A conduit holder 50 mm high has to be fixed to the side of a 60 mm square aluminium arm whose wall is only 6 mm thick, and this small piece between them gives its screws something to bite on. The holder's two M5 screws come from the arm's front, 24 mm apart in height and 6 mm out from the arm's side face; its lip seats 18 mm behind the arm's front face, and its body begins 16.5 mm out from the side face, with a 6.5 mm radius in the corner between. The conduit tugs with up to 60 N, 46 mm out from the arm and 80 mm above the middle, at every stroke; the yearly number is 300.

The arm's wall can't hold the M5 screws from the front, so the piece turns the joint through a right angle. It is screwed to the arm from the side and takes the holder from the front.

It is a block of 6061-T6, 16 × 34 × 50 mm, milled from bar. At 16 mm thick it stays 0.5 mm clear of the holder's body. Its outer front corner has a 7 mm radius, to pass the 6.5 mm one in the holder.

Two M4 screws go into the arm, where 6 mm of wall gives more than eight turns. Their heads are sunk 5 mm and so stay under the face. The tug tips the block about its lower edge: 60 × 105 N·mm loads the upper screw with only about 150 N.

The M5 threads are 8.6 mm deep in the front face. They stop short of the M4 holes, which cross at the same heights.

CAD program (OpenSCAD, mm):

```openscad
/*
Holder bar.

The origin is on the arm's axis, at the arm's lower end, with z up: the arm's side face is x = 30, its front face y = -30, and the holder's middle z = 722.
*/

$fn = 96;
eps = 0.01;

BOTH = [-1, 1];
ARM_SIDE = 60;
ARM_HALF = ARM_SIDE / 2;
HOLDER_Z = [697, 747];
HOLDER_BAR = [16, -12];
DRILL_POINT = 140;

HOLDER_MIDDLE = (HOLDER_Z[0] + HOLDER_Z[1]) / 2;
SCREW_SPACING = 12;  // from the holder's middle

// Bar screws, M4
BAR_GRIP = 11;
BAR_CLEARANCE = 4.5;
BAR_COUNTERBORE = 8;
BAR_SCREW_Y = 6;

// Holder screws, M5 x 25
HOLDER_M = 5;
HOLDER_PITCH = 0.8;
HOLDER_LENGTH = 25;
HOLDER_GRIP = ARM_HALF + HOLDER_BAR[1];
HOLDER_SCREW_X = ARM_HALF + 6;

right = ARM_HALF + HOLDER_BAR[0];
front = HOLDER_BAR[1];
back = ARM_HALF - 8;

module corner(x, y, r) {
    translate([x, y]) circle(r);
}

module outline(edge = 1, front_right = 7) {
    hull() {
        corner(ARM_HALF + edge, front + edge, edge);
        corner(right - front_right, front + front_right, front_right);
        corner(right - edge, back - edge, edge);
        corner(ARM_HALF + edge, back - edge, edge);
    }
}

// A clearance hole and its counterbore, down from z = 0
module clearance(d, grip, head, sink) {
    translate([0, 0, -sink - grip - eps])
        cylinder(d = d, h = grip + sink + eps);
    translate([0, 0, -sink])
        cylinder(d = head, h = sink + eps);
}

// A blind thread with its core drilled two pitches deeper, down from z = 0
module thread(m, depth, pitch) {
    core = ceil((m - pitch) * 10 - 1e-6) / 10;
    drilled = depth + 2 * pitch;
    rotate_extrude()
        polygon([
            [0, eps],
            [0, -drilled - core / 2 / tan(DRILL_POINT / 2)],
            [core / 2, -drilled],
            [core / 2, -depth],
            [m / 2, -depth],
            [m / 2, eps]
        ]);
}

difference() {
    translate([0, 0, HOLDER_Z[0]])
        linear_extrude(HOLDER_Z[1] - HOLDER_Z[0])
            outline();

    for (side = BOTH) {
        z = HOLDER_MIDDLE + side * SCREW_SPACING;

        translate([right, BAR_SCREW_Y, z])
            rotate([0, 90, 0])
                clearance(BAR_CLEARANCE, BAR_GRIP, BAR_COUNTERBORE, HOLDER_BAR[0] - BAR_GRIP);

        // two pitches past the screw's tip
        translate([HOLDER_SCREW_X, front, z])
            rotate([90, 0, 0])
                thread(HOLDER_M, HOLDER_LENGTH - HOLDER_GRIP + 2 * HOLDER_PITCH, HOLDER_PITCH);
    }
}
```
